One vacuum line feeds eight suction cups on a robot's gripper frame, and something must divide it. The part stands on a flat 15 mm plate inside the frame; heights count from the plate's surface.

- Vacuum comes up through a 25 mm hole in the plate. Four M6 screws rise round it, at ±22 mm both ways, and reach 12 mm beyond the plate.
- The joint to the plate must be airtight with a 2 mm thick O-ring.
- Eight hoses leave toward all four sides, through M10 fittings with 7 mm threads and 14 mm hexagons. The cups' own connections lie at height 91, and the hoses should run level.
- Sheets pass overhead, so stay below 120 mm.
- Vacuum is 0.8 bar. A leak anywhere costs grip on every cup.
- The robot carries it, so it should be light. 300 a year.

A solid block has no joints that could leak, apart from those to the plate and the fittings. I saw it from 60 mm square 6061 bar, so the four sides need no milling.

A 25 mm bore rises 95 mm from the foot and stays closed at the top. Its area of 490 mm² is three times that of the eight 5 mm outlets together, so it does not throttle them. Each side has two M10 ports, 22 mm apart, which keeps the 14 mm hexagons at least 5 mm from each other. They sit at height 91, level with the cups. Their drillings lie 11 mm off centre and run 27 mm deep, far enough to break into the bore.

At 106 mm the block closes over the bore and stays clear of the sheets. Only the foot is milled flat, with a groove of 33 mm mean diameter for the O-ring. Four M6 threads, 14 mm deep, take the screws from below.

CAD program (FreeCAD, mm):

```python
"""Manifold."""

import math
import FreeCAD as App
import Part
from FreeCAD import Vector

PITCH = {6: 1, 10: 1.5}  # ISO 261 coarse
X, Z = Vector(1, 0, 0), Vector(0, 0, 1)


def polar(r, degrees):
    return r * math.cos(math.radians(degrees)), r * math.sin(math.radians(degrees))


def spaced(count, start=0):
    return [start + 360 * k / count for k in range(count)]


def grid(xs, ys):
    return [(x, y) for x in xs for y in ys]


def both(size):
    return -size, size


def radial(r, degrees, z=0):
    outward, along = Vector(*polar(1, degrees), 0), Vector(*polar(1, degrees + 90), 0)
    return App.Placement(Vector(*polar(r, degrees), z), App.Rotation(along, Z, outward, "ZXY"))


CORD_GROOVE = 1.55
CORD_WIDTH = 2.8
PORT_RING = 33
RAIL = 80
HOLDER_HEAD = 22
MANIFOLD = 60
MANIFOLD_H = 106
MANIFOLD_PORTS = 11
INLET_SCREWS = grid(both(22), both(22))
UNDER_PLATE = App.Placement(Vector(0, 0, 0), App.Rotation(X, 180))
MANIFOLD_SIDES = [radial(MANIFOLD / 2, a, RAIL + HOLDER_HEAD / 2) for a in spaced(4)]
# plane, points, d, depth, kind: blind, tap
MANIFOLD_HOLES = [
    (UNDER_PLATE, [(0, 0)], 25, MANIFOLD_H - 11, "blind"),
    (UNDER_PLATE, INLET_SCREWS, 6, 14, "tap"),
    *((side, grid(both(MANIFOLD_PORTS), [0]), 10, 9, "tap") for side in MANIFOLD_SIDES),
    *((side, grid(both(MANIFOLD_PORTS), [0]), 5, 27, "blind") for side in MANIFOLD_SIDES),
]


def drill(shape, plane, points, d, depth, kind):
    """Holes with their drill points; threads stand at the major diameter."""
    r, core, deep = d / 2, d / 2, depth
    profile = [(0, 1), (r, 1), (r, -depth)]
    if kind == "tap":
        core = round(d - PITCH[d] + 0.01, 1) / 2
        deep = depth + 2 * PITCH[d]  # How deep the drill goes at its full diameter.
        profile += [(core, -depth), (core, -deep)]
    profile += [(0, -deep - core * math.tan(math.radians(31))), (0, 1)]
    face = Part.Face(Part.makePolygon([Vector(x, 0, z) for x, z in profile]))
    cutter = face.revolve(Vector(0, 0, 0), Z, 360)
    for x, y in points:
        place = plane * App.Placement(Vector(x, y, 0), App.Rotation())
        shape = shape.cut(cutter.transformed(place.toMatrix()))
    return shape


block = Part.makeBox(MANIFOLD, MANIFOLD, MANIFOLD_H, Vector(-MANIFOLD / 2, -MANIFOLD / 2, 0))

port_groove = Part.makeCylinder((PORT_RING + CORD_WIDTH) / 2, CORD_GROOVE).cut(
    Part.makeCylinder((PORT_RING - CORD_WIDTH) / 2, CORD_GROOVE))
block = block.cut(port_groove)

for holes in MANIFOLD_HOLES:
    block = drill(block, *holes)

result = block.removeSplitter()
Part.show(result)
```
